Wanted: the moving part of a screw wire clamp, 4,000,000 a year, two per terminal block. It is lifted by a screw and presses a wire up against a fixed bar.

Datum: screw axis and the bar's underside; x towards the wire entry, z up, mm.
- The bar, 3 wide and 2 thick, runs through it and ends at x 4.6, where the yoke is slid on.
- An M2.5 x 0.45 screw stands on the bar's top. Its full thread runs from z 2.85 to 8.2.
- Wires up to 2.3 thick enter below the bar through a throat 3.2 wide, z -4.5 to 0.4. None may slip in underneath the clamp.
- The chamber is 5.5 wide and reaches from x -3.6 to 4.8 below the bar's underside, to 3.9 above it. Its floor is at z -7.2; the screw's collar is at z 8.9.
- Clamping force: up to 1,650 N.

At four million a year I fold the yoke from 0.8 mm DC01 strip rather than machine it. The box is 5 mm wide and 8 mm high. Inside it is 3.4 mm wide, which clears the bar by 0.2 mm on each side.

The strip's ends lap on top and are tapped together, because one 0.8 mm layer holds less than two turns of thread. A tongue on the lower lap enters a window in the opposite wall. At the windows, 4.2 mm of strip remains in each wall: 1,650 N / 6.7 mm² = 245 MPa, before bending. Soft DC01 has no reserve for that, so the yoke is case hardened after tapping, then zinc plated.

A tab 4.8 mm wide hangs 2.5 mm below the entry edge to keep wires out from underneath. With an empty clamp fully closed it still leaves 1.15 mm, so a thin wire could pass. Four grooves in the floor grip the wire.

The part in CadQuery (millimetres):

```python
"""Yoke, about the screw's axis, its entry toward +x. Here z 0 is the underside of its own floor, which travels from 4.25 to 0.85 below the bar's underside."""

from math import cos, radians, sin
import cadquery as cq

GROOVE_W, GROOVE_DEPTH, GROOVE_PITCH = 0.4, 0.15, 1.25
YOKE_GROOVES, YOKE_GROOVE_LENGTH = [(k + 0.5) * GROOVE_PITCH for k in range(-2, 2)], 2.2
STRIP, BEND_R = 0.8, 0.4
YOKE_W = 5
YOKE_H = 8
YOKE_IN = 3.4
YOKE_OUT = 3.6
FLOOR_OUT, FLARE_Z = 3, 4.5  # the walls' entry edges slope back to the floor
LAP_GAP = 0.1  # the two laps are tapped as one
LAP_Z = YOKE_H - 2 * STRIP - LAP_GAP  # underside of the lower lap
LOWER_LAP_END, UPPER_LAP_END = 1.45, 2.2
THREAD_MOUTH = 2.8  # the countersink that finds the screw's pilot
TONGUE_W, WINDOW_W, WINDOW_R = 2.4, 2.8, 0.3
WINDOW_Z, LOCK_Z, WINDOW_ANGLE = 5.3, LAP_Z - LAP_GAP, 35  # both windows end part way round the top bends, one just over the tongue
TAB_X, TAB_DROP, TAB_R = 4.3, 2.5, 0.5
TAB_NECK, TAB_W, WING_DROP, WING_R = 2.4, 4.8, 0.1, 0.3  # below its neck the tab has two wings, and covers the throat's whole width
THREAD = 2.5

outer, inner, big = YOKE_W / 2, YOKE_W / 2 - STRIP, BEND_R + STRIP
flat, slant = outer - big, radians(WINDOW_ANGLE)

# The strip, from the lower lap round the floor to the upper lap
yoke = (
    cq.Workplane("YZ")
    .moveTo(0, LAP_Z + STRIP)
    .lineTo(flat, LAP_Z + STRIP).tangentArcPoint((big, -big))
    .lineTo(outer, big).tangentArcPoint((-big, -big))
    .lineTo(-flat, 0).tangentArcPoint((-big, big))
    .lineTo(-outer, YOKE_H - big).tangentArcPoint((big, big))
    .lineTo(UPPER_LAP_END, YOKE_H)
    .lineTo(UPPER_LAP_END, YOKE_H - STRIP)
    .lineTo(-flat, YOKE_H - STRIP).tangentArcPoint((-BEND_R, -BEND_R))
    .lineTo(-inner, big).tangentArcPoint((BEND_R, -BEND_R))
    .lineTo(flat, STRIP).tangentArcPoint((BEND_R, BEND_R))
    .lineTo(inner, LAP_Z - BEND_R).tangentArcPoint((-BEND_R, BEND_R))
    .lineTo(0, LAP_Z)
    .close()
    .extrude(YOKE_OUT, both=True)
)
side = (
    cq.Workplane("XZ")
    .polyline([(-YOKE_IN, 0), (FLOOR_OUT, 0), (FLOOR_OUT, big), (YOKE_OUT, FLARE_Z), (YOKE_OUT, YOKE_H), (-YOKE_IN, YOKE_H)])
    .close()
    .extrude(outer, both=True)
)
yoke = yoke.intersect(side)

# A window with round corners through each top bend
windows = cq.Workplane("YZ")
for way, sill, centre in ((1, WINDOW_Z, LAP_Z - BEND_R), (-1, LOCK_Z, YOKE_H - big)):
    windows = windows.polyline([
        (way * flat, sill), (way * outer, sill), (way * outer, centre + big * cos(slant)),
        (way * (flat + big * sin(slant)), centre + big * cos(slant)), (way * flat, centre),
    ]).close()
yoke = yoke.cut(windows.extrude(WINDOW_W / 2, both=True))
yoke = (
    yoke.edges("%LINE")
    .filter(lambda e: abs(abs(e.Center().x) - WINDOW_W / 2) < 1e-4 and abs(e.tangentAt(0).y) > 0.1)
    .fillet(WINDOW_R)
)

# End of the lower lap with its locking tongue, and the nose of the upper lap
lap = cq.Workplane("XY", origin=(-YOKE_IN, -LOWER_LAP_END, LAP_Z)).box(
    YOKE_IN + YOKE_OUT, LOWER_LAP_END, STRIP, centered=False
)
tongue = cq.Workplane("XY", origin=(0, -outer, LAP_Z)).box(TONGUE_W, outer, STRIP, centered=(True, False, False))
nose = cq.Workplane("XY", origin=(0, 0, YOKE_H - STRIP)).box(TONGUE_W, outer, STRIP, centered=(True, False, False))
yoke = yoke.union(lap).union(tongue).union(nose)

# Guard tab
tab = (
    cq.Workplane("XZ")
    .moveTo(0, 0)
    .lineTo(TAB_X - STRIP - TAB_R, 0).tangentArcPoint((TAB_R, -TAB_R))
    .lineTo(TAB_X - STRIP, -TAB_DROP)
    .lineTo(TAB_X, -TAB_DROP)
    .lineTo(TAB_X, -TAB_R).tangentArcPoint((-TAB_R - STRIP, TAB_R + STRIP))
    .lineTo(0, STRIP)
    .close()
    .extrude(TAB_NECK / 2, both=True)
)
wing = (
    cq.Workplane("YZ", origin=(TAB_X, 0, 0))
    .moveTo(TAB_NECK / 2, -TAB_DROP)
    .lineTo(TAB_W / 2, -TAB_DROP)
    .lineTo(TAB_W / 2, -WING_DROP - WING_R).tangentArcPoint((-WING_R, WING_R))
    .lineTo(TAB_NECK / 2, -WING_DROP)
    .close()
    .extrude(-STRIP)
)
yoke = yoke.union(tab).union(wing).union(wing.mirror("XZ"))

# Grooves, and the thread through both laps
grooves = cq.Workplane("XZ")
for x in YOKE_GROOVES:
    grooves = grooves.polyline([(x - GROOVE_W / 2, STRIP), (x + GROOVE_W / 2, STRIP), (x, STRIP - GROOVE_DEPTH)]).close()
yoke = yoke.cut(grooves.extrude(YOKE_GROOVE_LENGTH / 2, both=True))
yoke = (
    yoke.copyWorkplane(cq.Workplane("XY", origin=(0, 0, YOKE_H)))
    .pushPoints([(0, 0)])
    .cskHole(THREAD, THREAD_MOUTH, 90, depth=YOKE_H - LAP_Z)
)

result = yoke
```
